Rain runs down the wall onto this cover, which closes the control box of a gate drive.

Heights are from the wall. The tray below it has a rim of 195 x 277 mm at 71.5 mm, with rounded corners of 8.5 mm. A foam gasket, 3 mm thick, lies on that rim. Four pillars at 166 x 252 mm end at 73.5 mm and take 4.2 mm tapping screws with 8 mm rubber washers. The tallest thing inside is a transformer that reaches 80 mm, 85 mm above the middle of the box; wires loop beside it.

The closed box may be 230 mm wide and 125 mm deep. It should reach IP54 and look tidy at a house entrance. An installer opens it to set the timers. 8,000 a year.

I mould the lid in ASA, 2.5 mm thick, for its life in the sun. It is 200 x 282 mm outside.

Sealing comes first. The lid lands on the pillars at 73.5 mm, 2 mm above the tray's rim, so the 3 mm gasket is always squeezed by 1 mm, however hard the screws are driven. A skirt hangs 4.5 mm over the rim and keeps running water off the joint.

Above the skirt the lid steps in by 3 mm and rises to an arched face, 110 mm from the wall at its crown. The arch sheds water, stiffens the large face and leaves more than 20 mm over the transformer. The screws sit at the bottom of wells, 9 mm wide at the foot, so their heads stay low and the washers seal on a flat. Sides with 4° of draft let the deep dome leave the mould.

The part in CadQuery (millimetres):

```python
"""Box lid."""

import math
import cadquery as cq

DRAFT = 2
CLEARANCE = {3: 3.4, 4: 4.5, 5: 5.5, 6: 6.4, 8: 9}  # holes for metric screws
BOX_W, BOX_L, BOX_H, BOX_WALL, BOX_CORNER = 200, 282, 110, 2.5, 8
BAND_FROM = 67
BAND_TO = 76
BAND_STEP = 3
LID_CROWN, LID_END_R, LID_EDGE, LID_DRAFT = 8, 26, 5, 4
LID_SCREWS, LID_WELL_D = (166, 252), 9.5
LID_SEAT_Z = BAND_TO - BOX_WALL


def tan(degrees):
    return math.tan(math.radians(degrees))


def drafted(d, height, draft=DRAFT):
    """A boss or a cored hole that stands on the current place, d across at its foot."""
    return cq.Solid.makeCone(d / 2, d / 2 - height * tan(draft), height)


RIM_W, RIM_L = BOX_W - 2 * BOX_WALL, BOX_L - 2 * BOX_WALL


def lid_dome(inset):
    half_w, half_l, foot = BOX_W / 2 - BAND_STEP - inset, BOX_L / 2 - BAND_STEP - inset, LID_SEAT_Z - bool(inset)
    top, shoulder = BOX_H - inset, BOX_H - LID_CROWN - inset
    lean = lambda z: (z - LID_SEAT_Z) * tan(LID_DRAFT)
    side = (
        cq.Workplane("YZ")
        .moveTo(lean(shoulder) - half_l, shoulder)
        .threePointArc((0, top), (half_l - lean(shoulder), shoulder))
        .lineTo(half_l - lean(foot), foot)
        .lineTo(lean(foot) - half_l, foot)
        .close()
        .extrude(half_w + 1, both=True)
        .edges("|X")
        .edges(">Z")
        .fillet(LID_END_R - inset)
    )
    front = (
        cq.Workplane("XZ")
        .polyline([
            (lean(foot) - half_w, foot),
            (half_w - lean(foot), foot),
            (half_w - lean(top + 1), top + 1),
            (lean(top + 1) - half_w, top + 1),
        ])
        .close()
        .extrude(BOX_L, both=True)
    )
    return (
        side.intersect(front)
        .edges()
        .filter(lambda e: abs(e.Center().x) > half_w / 2 and e.Center().z > foot + 0.1)
        .fillet(LID_EDGE - inset)
    )


def at_screws(z):
    return cq.Workplane("XY", origin=(0, 0, z)).rarray(*LID_SCREWS, 2, 2)


boss = drafted(LID_WELL_D + 3.6, BOX_H - LID_SEAT_Z, -1)
room = lid_dome(BOX_WALL).cut(
    at_screws(LID_SEAT_Z - 2).eachpoint(lambda loc: boss.moved(loc), True)
)

rim = (
    cq.Workplane("XY", origin=(0, 0, BAND_FROM))
    .placeSketch(cq.Sketch().rect(BOX_W, BOX_L).vertices().fillet(BOX_CORNER + BOX_WALL))
    .extrude(BAND_TO - BAND_FROM, taper=1)
    .faces(">Z")
    .edges()
    .fillet(1)
)
rim_room = (
    cq.Workplane("XY", origin=(0, 0, BAND_FROM))
    .placeSketch(cq.Sketch().rect(RIM_W + 0.8, RIM_L + 0.8).vertices().fillet(BOX_CORNER + 0.5))
    .extrude(LID_SEAT_Z - BAND_FROM, taper=1)
)
well = drafted(LID_WELL_D - 0.5, BOX_H - BAND_TO, -1)
lid = (
    rim.union(lid_dome(0))
    .cut(rim_room)
    .cut(room)
    .cut(at_screws(BAND_TO).eachpoint(lambda loc: well.moved(loc), True))
    .cut(at_screws(BAND_TO).circle(CLEARANCE[4] / 2).extrude(BOX_WALL + 1, both=True))
)

result = lid
```
